A vacuum nozzle has to lift a 7.5 g memory socket whose top is split by an open slot, so a removable cover must give it a closed, flat face. Taking the centre of the socket's top as datum, that top is flat and 5.5 mm wide, clear for 60 mm to each side along the slot, but open across the middle out to 1.43 mm on both sides of the centre line. The cover should stay on through soldering at 260 °C, then peel off by hand; 5 million are needed a year, at the lowest price.

Adhesive tape needs no fastening and peels off, so the cover is a plain piece of 0.1 mm polyimide tape with a silicone adhesive, cut on a steel-rule die. At 30 × 5.5 mm it uses the top's full width. That leaves about 1.3 mm of glued land on each side of the openings, along the whole 30 mm, and a closed face for the nozzle between them. The corners are rounded to 0.5 mm.

The load is small: 7.5 g weighs 0.07 N.

Polyimide is chosen for the oven. PET tape would cost less, but it melts at about 255 °C, 5 °C short of the soldering heat: it would melt over the open slot and could not be peeled off cleanly. Polyimide does not melt, and a silicone adhesive bears 260 °C for the short time of soldering and still peels off by hand. Its higher price has to be paid.

CAD program (FreeCAD, mm):

```python
"""Film. Polyimide tape with a silicone adhesive: PET would melt in the soldering oven."""

import FreeCAD as App
import Part
from FreeCAD import Vector

FILM_L, FILM_W, FILM_T, FILM_R = 30, 5.5, 0.1, 0.5

film = Part.makeBox(FILM_L, FILM_W, FILM_T, Vector(-FILM_L / 2, -FILM_W / 2, 0))
upright = [
    e for e in film.Edges
    if abs(e.Vertexes[0].Z - e.Vertexes[1].Z) > FILM_T / 2
]
film = film.makeFillet(FILM_R, upright)

result = film
Part.show(result)
```
